Through the lidar slot in a robot's right side a child's finger could touch the drive tyre, and something has to stand between them without narrowing the lidar's 183 degree view. From the robot's middle on the floor, with y forward, the slot lies 150 to 166 mm up and runs forward from y = 128 in a wall whose inner face is at x = 247.7 and curves inward ahead of y = 140 at a radius of 88; the tyre is 165 mm in diameter, spans x = 197.5 to 242.5, has its axle at y = 80 and 82.5 mm up, and moves 10 mm up and down. The lidar scans from (0, 188) at 158 mm, and a plate with its top at 106 mm offers M4 threads at (197, 182) and (217, 182); one per robot, 3,000 a year.

Only about 5 mm lie between tyre and wall, too little for a moulded rib with draft and play. A 1.5 mm sheet fits: it stands at least 0.7 mm from the wall and 2.8 mm from the tyre's side. It is laser-cut DC01, bent, tumbled and powder-coated black.

The screen reaches from 140 to 172 mm up, so it covers the slot's full height with some overlap. It starts at y = 118, 10 mm behind the slot's end, follows the wall, and turns across in front of the tyre at y = 172. There it leaves 8 mm to the tread.

That turn settles the view. From the lidar, the front corner at (240, 172) lies 3.8 degrees behind square, so about 187 degrees stay open.

A leg runs down from the front face to a foot with two 4.5 mm holes, ahead of the tyre, where a screwdriver comes straight from above.

CAD program (FreeCAD, mm):

```python
"""Right wheel guard."""

import math
import FreeCAD as App
import Part
from FreeCAD import Vector

CHASSIS_Z, CHASSIS_T = 100, 6
CHASSIS_TOP = CHASSIS_Z + CHASSIS_T
BOX_T = 1.5
GUARD, GUARD_Z = [(246.8, 118), (246.8, 146), (240, 172), (188, 172)], (140, 172)  # wheel guard, from above
GUARD_SCREWS = [(197, 182), (217, 182)]


def folded(points, t, normal):
    """The section of sheet t thick that lies left of path, bent at an inner radius of t."""
    ways = [(b - a).normalize() for a, b in zip(points, points[1:])]
    near, far = [], []
    near_end, far_end = points[0], points[0] + normal.cross(ways[0]) * t
    start = Part.LineSegment(far_end, near_end).toShape()
    for point, into, out in zip(points[1:], ways, ways[1:]):
        reach = 2 * t * math.tan(into.getAngle(out) / 2)
        a, b = point - into * reach, point + out * reach
        centre = a + normal.cross(into) * (2 * t)
        middle = (point - centre).normalize()
        near.append(Part.LineSegment(near_end, a).toShape())
        near.append(Part.Arc(a, centre + middle * (2 * t), b).toShape())
        near_end = b
        a, b = a + normal.cross(into) * t, b + normal.cross(out) * t
        far.append(Part.LineSegment(far_end, a).toShape())
        far.append(Part.Arc(a, centre + middle * t, b).toShape())
        far_end = b
    last = points[-1] + normal.cross(ways[-1]) * t
    near.append(Part.LineSegment(near_end, points[-1]).toShape())
    far.append(Part.LineSegment(far_end, last).toShape())
    end = Part.LineSegment(points[-1], last).toShape()
    return Part.Face(Part.Wire(near + [end] + far[::-1] + [start]))


def make_right_guard():
    """Keeps a finger in the lidar slot from the tyre, and leaves the lidar 187 degrees."""
    (corner, y), (inner, _) = GUARD[-2:]
    edge_y = GUARD_SCREWS[0][1] + 7
    path = [
        Vector(inner, y - BOX_T, GUARD_Z[1]),
        Vector(inner, y - BOX_T, CHASSIS_TOP),
        Vector(inner, edge_y, CHASSIS_TOP),
    ]
    bracket = folded(path, BOX_T, Vector(1, 0, 0)).extrude(Vector(corner - inner - 6, 0, 0))
    corners = [e for e in bracket.Edges if e.CenterOfMass.y > edge_y - 0.01 and e.Length < 2 * BOX_T]
    bracket = bracket.makeFillet(7, corners)

    path = [Vector(u, v, GUARD_Z[0]) for u, v in GUARD]
    wall = folded(path, BOX_T, Vector(0, 0, 1)).extrude(Vector(0, 0, GUARD_Z[1] - GUARD_Z[0]))
    guard = bracket.fuse(wall).removeSplitter()

    holes = [Part.makeCylinder(4.5 / 2, BOX_T + 2, Vector(u, v, CHASSIS_TOP - 1)) for u, v in GUARD_SCREWS]
    return guard.cut(holes)


result = make_right_guard()
Part.show(result)
```
